Glue valve, workpiece sensor and customers' own tools all hang on one plate at the front of a lifting axis. Datum: midway between the carriage's two dowels; x across, z up.

- Carriage behind: arms 7 wide at x = ±42.5, with M4 threads at z = ±16 and 3 mm dowels at z = 0.
- Valve in front: a flat flange, x = ±41, z = -44 to 16. M4 screws at x = ±36, z = -36 and -4; 3 mm dowels at x = ±36, z = -24.
- Sensor: 20 wide, 28 tall, centred at (42, -89), with M3 screws 18 apart vertically. It looks down, so nothing may stand below it.
- Leave some spare M4 threads above and below the valve.

Valve and tools weigh 3.5 kg together, about 31 ahead of the plate. The valve must return to its place after cleaning. 200 a year.

The valve's flange lies partly over the screws that hold the plate to the carriage. Their heads are therefore sunk 4.2 mm, and the plate goes on before the valve. That asks for some thickness: 8 mm leaves 3.8 mm under the heads and gives M4 threads two diameters. I mill it from 6061 plate.

Two pairs of dowel holes fix the positions. Those for the carriage slip at 3.03 mm; those for the valve are 2.98 mm, so the pins stay in the plate when the valve comes off.

The load is light: 34 N x 39 mm from the carriage = 1.3 N·m, or 41 N on the upper pair of screws 32 mm above the lower.

The width of 108 mm covers the sensor's outer edge at x = 52. The plate ends at z = -104, just below the sensor's body. It reaches up to z = 96 for four spare threads; a fifth is at (-46, -90).

CAD program (CadQuery, mm):

```python
"""Head plate. Here x runs across, y up (the brief's z) and z forward from the face on the carriage; the origin is midway between the carriage's dowels."""

import cadquery as cq

CLEAR = {3: 3.4, 4: 4.5, 5: 5.5, 6: 6.6, 8: 9}
COUNTERBORE = {3: 6.2, 4: 7.8, 5: 9.5}
LEAD_IN = 0.3
TIGHT, SLIP = {3: 2.98, 5: 4.98, 8: 7.97}, {3: 3.03, 5: 5.03}  # reamed holes for dowels
CARRIAGE_W = 92
ARM_T = 7
ARM_HOLES = (32, CARRIAGE_W - ARM_T)
HEAD_Z = 521
PLATE_W, PLATE_T, PLATE_UP, PLATE_DOWN = 108, 8, 96, 104
SPARE_HOLES = [(0, 87), (0, 73), (-15, 66), (15, 66), (-46, -90)]
DETECTOR_HOLES = [(42, -98), (42, -80)]
VALVE_Z = 419
MANIFOLD_H = 29
FLUID_H = 29
VALVE_BODY_Z = MANIFOLD_H + FLUID_H
VALVE_HOLES, VALVE_DOWELS = [[(x, z) for x in (-36, 36) for z in zs] for zs in ((8, 40), (20,))]


def seat(face, points, d, size=LEAD_IN):
    """Holes that something fits, with a lead-in."""
    return face.pushPoints(points).cskHole(d, d + 2 * size, 90)


ARM_DOWELS = [(-ARM_HOLES[1] / 2, 0), (ARM_HOLES[1] / 2, 0)]
VALVE_MOUNT, VALVE_PINS = [[(x, VALVE_Z + VALVE_BODY_Z + z - HEAD_Z) for x, z in holes] for holes in (VALVE_HOLES, VALVE_DOWELS)]

plate = (
    cq.Workplane("XY", origin=(0, -PLATE_DOWN, 0))
    .box(PLATE_W, PLATE_DOWN + PLATE_UP, PLATE_T, centered=(True, False, False))
    .edges("|Z")
    .fillet(2)
)
plate = (
    plate.faces(">Z")
    .workplane(origin=(0, 0, PLATE_T))
    .rarray(ARM_HOLES[1], ARM_HOLES[0], 2, 2)
    .cboreHole(CLEAR[4], COUNTERBORE[4], 4 + 0.2)
)
plate = seat(plate.faces("<Z").workplane(origin=(0, 0, 0)), ARM_DOWELS, SLIP[3])

# A hole of a thread's major diameter is tapped through.
plate = plate.faces(">Z").workplane(origin=(0, 0, PLATE_T)).pushPoints(VALVE_MOUNT + SPARE_HOLES).hole(4)
plate = seat(plate.faces(">Z").workplane(origin=(0, 0, PLATE_T)), VALVE_PINS, TIGHT[3])
plate = plate.faces(">Z").workplane(origin=(0, 0, PLATE_T)).pushPoints(DETECTOR_HOLES).hole(3)

result = plate
```
